In a miniature linear servo, a turning screw drives this part along a nylon channel, and a wire pushrod hooks into it outside. Heights are from the screw's axis, positive toward a circuit board at +2.5; x is from the part's middle, positive away from the gears. Sizes in mm.

- Screw: M0.8 x 0.2, right hand.
- Channel: 2.9 wide above a ledge at +0.4; 2.0 wide down to a floor at -0.8; then a slot 1.1 wide and 15.0 long, open below -1.4. Sides draft 0.5°.
- Stroke 9.1, with at least 0.5 spare at each end.
- Pushrods: 0.4, 0.5 and 0.6 wire.
- A 0.05 spring contact lies flat at +1.3, with holes of 0.5 at x = -1.8 and 0.8 at x = -0.25. A straight 0.9 punch can reach the first. Its crest, over the second, needs backing if the rod pushes toward the board.
- Load 3 N along x; 58 mm/s; 200,000 a year.

The wire pulls beside the screw, so the part must resist tipping as well as thrust. The thread runs the full 4.3 mm length, twice the 2.15 mm offset of the link holes. At 3 N each end of the nut then takes about 3 × 2.15/4.3 = 1.5 N sideways.

Moulded acetal slides well on steel and nylon, and can be tapped, so no separate nut is needed. Foot, body and tab are 2.74, 1.84 and 0.94 mm wide, 0.08 mm a side less than the channel at its widest. Below foot and body 0.15 mm stays free, so the slider rides on the screw and the walls only stop it turning.

The tab has three holes of 0.5, 0.6 and 0.7 mm, each 0.1 mm over its wire. A 0.4 mm stud is staked into a 0.7 mm head over the contact. A domed post squares the contact and ends 0.25 mm short of the board, to back the crest.

The model, in CadQuery:

```python
"""Slider. Origin on the screw's axis at mid-length. Drawn finished, with the stud staked and the thread as a plain bore of 0.8; as moulded, the stud is straight and the nut has its smaller pilot bore."""

import cadquery as cq

AXIS_DEPTH = 2.5
LEAD_IN = 0.08
GUIDE_W = 2.9
GUIDE_DEPTH = 2.1
TROUGH_W, TROUGH_DEPTH = 2.0, 3.3
SLOT_W = 1.1
SCREW_D = 0.8
SLIDER_L, SLIDER_R = 4.3, 0.2
NUT_MOUTH = SCREW_D + 2 * LEAD_IN
RUN_PLAY, UNDER_PLAY = 0.08, 0.15  # at each side, and over the channel's ledge and floor: the slider rides on the screw
FOOT_W, FOOT_TOP, FOOT_R = GUIDE_W - 2 * RUN_PLAY, 1.3, 0.4
FOOT_UNDER = AXIS_DEPTH - GUIDE_DEPTH + UNDER_PLAY
BODY_W, BODY_UNDER = TROUGH_W - 2 * RUN_PLAY, AXIS_DEPTH - TROUGH_DEPTH + UNDER_PLAY
TAB_W, TAB_END, TAB_R = SLOT_W - 2 * RUN_PLAY, -2.9, 0.8
LINK_HOLES, LINK_PITCH, LINK_Z = (0.5, 0.6, 0.7), 1.1, -2.15  # for wire pushrods
STUD_X, STUD_D = -1.8, 0.4  # clear of the tips of the contact's spring fingers, where a straight hot punch of 0.9 reaches it
STAKE_D, STAKE_H, STAKE_R = 0.7, 0.25, 0.15
POST_X, POST_D, POST_R = -0.25, 0.7, 0.3  # squares the wiper, and backs its crest when the tab is pushed toward the board
POST_DEPTH = 0.25  # short of the board: the slider lifts 0.16 before the post takes the load, and the tips of the contact's fingers still clear its flat part
STRIP = 0.05
LOW = (True, True, False)


def make_stake_head():
    """The head that the hot punch makes of the slider's stud."""
    return cq.Workplane().circle(STAKE_D / 2).extrude(STAKE_H).faces(">Z").edges().fillet(STAKE_R)


bore = SCREW_D

# Tab
tab = (
    cq.Workplane(origin=(0, 0, TAB_END))
    .box(SLIDER_L, TAB_W, -TAB_END, centered=LOW)
    .edges("|Y and <Z")
    .fillet(TAB_R)
    .faces("|Y")
    .edges("not >Z")
    .fillet(SLIDER_R)
)

# Nut and foot
nut = (
    cq.Workplane(origin=(0, 0, BODY_UNDER))
    .box(SLIDER_L, BODY_W, FOOT_TOP - BODY_UNDER, centered=LOW)
    .edges("|X and <Z")
    .fillet(SLIDER_R)
)
outline = cq.Workplane().box(SLIDER_L, FOOT_W, -2 * TAB_END).edges("|Z").fillet(FOOT_R)
foot = (
    cq.Workplane(origin=(0, 0, FOOT_UNDER))
    .box(SLIDER_L, FOOT_W, FOOT_TOP - FOOT_UNDER, centered=LOW)
    .edges("|X and <Z")
    .fillet(SLIDER_R)
    .intersect(outline)
)
slider = tab.union(nut).union(foot)

# Thread M0.8 x 0.2 and link holes
slider = slider.cut(cq.Workplane("YZ").circle(bore / 2).extrude(SLIDER_L / 2, both=True))
for side in (-1, 1):
    mouth = cq.Solid.makeCone(
        NUT_MOUTH / 2, 0, NUT_MOUTH / 2, cq.Vector(side * SLIDER_L / 2, 0, 0), cq.Vector(-side, 0, 0)
    )
    slider = slider.cut(cq.Workplane(obj=mouth))
for k, d in enumerate(LINK_HOLES):
    slider = slider.cut(
        cq.Workplane("XZ").center((k - 1) * LINK_PITCH, LINK_Z).circle(d / 2).extrude(TAB_W / 2, both=True)
    )

# Domed post and stud for the wiper
post = (
    cq.Workplane(origin=(POST_X, 0, FOOT_TOP))
    .circle(POST_D / 2)
    .extrude(AXIS_DEPTH - POST_DEPTH - FOOT_TOP)
    .faces(">Z")
    .edges()
    .fillet(POST_R)
)
stud = cq.Workplane(origin=(STUD_X, 0, FOOT_TOP)).circle(STUD_D / 2).extrude(STRIP)
head = make_stake_head().translate((STUD_X, 0, FOOT_TOP + STRIP))

result = slider.union(post).union(stud).union(head)
```
